Your part presses a rubber cable, 11 to 22 mm across, against a fixed saddle inside a plug, so that a 200 N pull never reaches the terminals; bar and saddle take half each. It slides level on two ledges, about 28 mm apart; the cable passes vertically.

Take the pads that it meets when fully closed as zero, and measure forward. The saddle has an 11.3 mm radius, its deepest line is at 2 mm, and it consists of two ribs, 1.8 mm thick and 5 mm apart. Two M3 × 20 screws come through the pads, 29.6 mm apart, with their tips at 17 mm. They are worked from outside at 0.3 Nm, repeatedly, and draw the bar toward the saddle. They are not earthed: neither jacket nor cores may touch them.

The throat is about 37.5 mm wide at the bar's middle height, 35.5 mm at 3.8 mm below, and 39 mm deep at its centre. The bar must open by 13 mm. 50,000 a year.

Each screw at 0.3 Nm pulls with about 0.3 / (0.2 × 0.003) = 500 N, and the bar bends over the cable between them. That calls for glass-filled PA6, moulded as a stirrup, 36.8 mm long, 7.6 mm wide and 25 mm high.

The arch is 22.6 mm wide, so the thickest cable passes. One ridge bites between the saddle's two ribs. Closed, the gap is 9.3 mm, which squeezes an 11 mm cable by 15%; 13 mm of travel opens it to 22.3 mm.

The legs stand between jacket and screws. The screws run in brass inserts, set from the far side so that tightening draws them onto their seats. Beyond the inserts, 4.6 mm tunnels cover the tips. The back is a single 25 mm arc, which clears the throat when open, and a narrow groove cores it down to a 3.5 mm web over the arch.

The part in CadQuery (millimetres):

```python
"""Clamp bar, stood on its legs: z = 0 meets the pads when closed, and z points forward in the plug."""

from math import radians, tan
import cadquery as cq

DRAFT, PLAY, ROOT = 0.6, 0.2, 0.5  # draft, running play and root radius of the mouldings
SMALL_HOLE = 3.2
INSERT_D = 4
INSERT_L = 6
CLAMP_Y = 14.8
RIB_T = 1.8
BAR_L, BAR_W, BAR_H = 36.8, 7.6, 25
TUNNEL_AT, TUNNEL_R = 8, 2.3  # the inserts lie in tunnels, which also shroud the screws' tips
ARCH_R, ARCH_AT, TOOTH = 11.3, 1, 1
BAR_GROOVE, BAR_WEB = (20, 2.4), 3.5  # cores its back


def lean(height):
    return height * tan(radians(DRAFT))


def pilot(d, depth):
    """A cored clearance hole for a screw, from its mouth along z."""
    return cq.Solid.makeCone(d / 2, d / 2 - lean(depth), depth)


def bar_arch():
    """The opening between the bar's legs, less a ridge that bites between the saddle's ribs; and the screw holes."""
    ridge = (
        cq.Workplane("XZ")
        .moveTo(-ARCH_R, ARCH_R / 2)
        .threePointArc((0, ARCH_AT + ARCH_R - TOOTH), (ARCH_R, ARCH_R / 2))
        .threePointArc((0, ARCH_AT + ARCH_R + TOOTH), (-ARCH_R, ARCH_R / 2))
        .close()
        .extrude(RIB_T / 2, both=True)
    )
    hole = pilot(SMALL_HOLE + PLAY, TUNNEL_AT - INSERT_L)
    holes = cq.Workplane().rarray(2 * CLAMP_Y, 1, 2, 1).eachpoint(lambda loc: hole.moved(loc), True)
    return (
        cq.Workplane("XZ")
        .slot2D(2 * (ARCH_AT + ARCH_R), 2 * ARCH_R, 90)
        .extrude(BAR_L, both=True)
        .cut(ridge)
        .union(holes)
    )


bar = (
    cq.Workplane()
    .placeSketch(cq.Sketch().rect(BAR_L, BAR_W).vertices().fillet(BAR_W / 2 - 1))
    .extrude(BAR_H + 1, taper=DRAFT)
    .intersect(cq.Workplane("XZ").circle(BAR_H).extrude(BAR_W, both=True))
    .faces(">Z")
    .edges()
    .fillet(ROOT)
    .cut(bar_arch())
)

groove_l, groove_w = BAR_GROOVE
spread = 2 * lean(BAR_H + 1)
groove = (
    cq.Workplane()
    .slot2D(groove_l, groove_w)
    .workplane(offset=BAR_H + 1)
    .slot2D(groove_l + spread, groove_w + spread)
    .loft(ruled=True)
    .cut(
        cq.Workplane("XZ", origin=(0, 0, ARCH_AT))
        .circle(ARCH_R + BAR_WEB)
        .extrude(BAR_W, both=True)
    )
)

# the inserts go in from the far side, so the screws draw them onto their seats
tunnel = cq.Solid.makeCone(TUNNEL_R, TUNNEL_R + lean(BAR_H), BAR_H)
bar = (
    bar.cut(groove)
    .copyWorkplane(cq.Workplane(origin=(0, 0, TUNNEL_AT)))
    .rarray(2 * CLAMP_Y, 1, 2, 1)
    .circle(INSERT_D / 2)
    .cutBlind(-INSERT_L)
    .rarray(2 * CLAMP_Y, 1, 2, 1)
    .eachpoint(lambda loc: tunnel.moved(loc), True, combine="cut")
)

result = bar
```
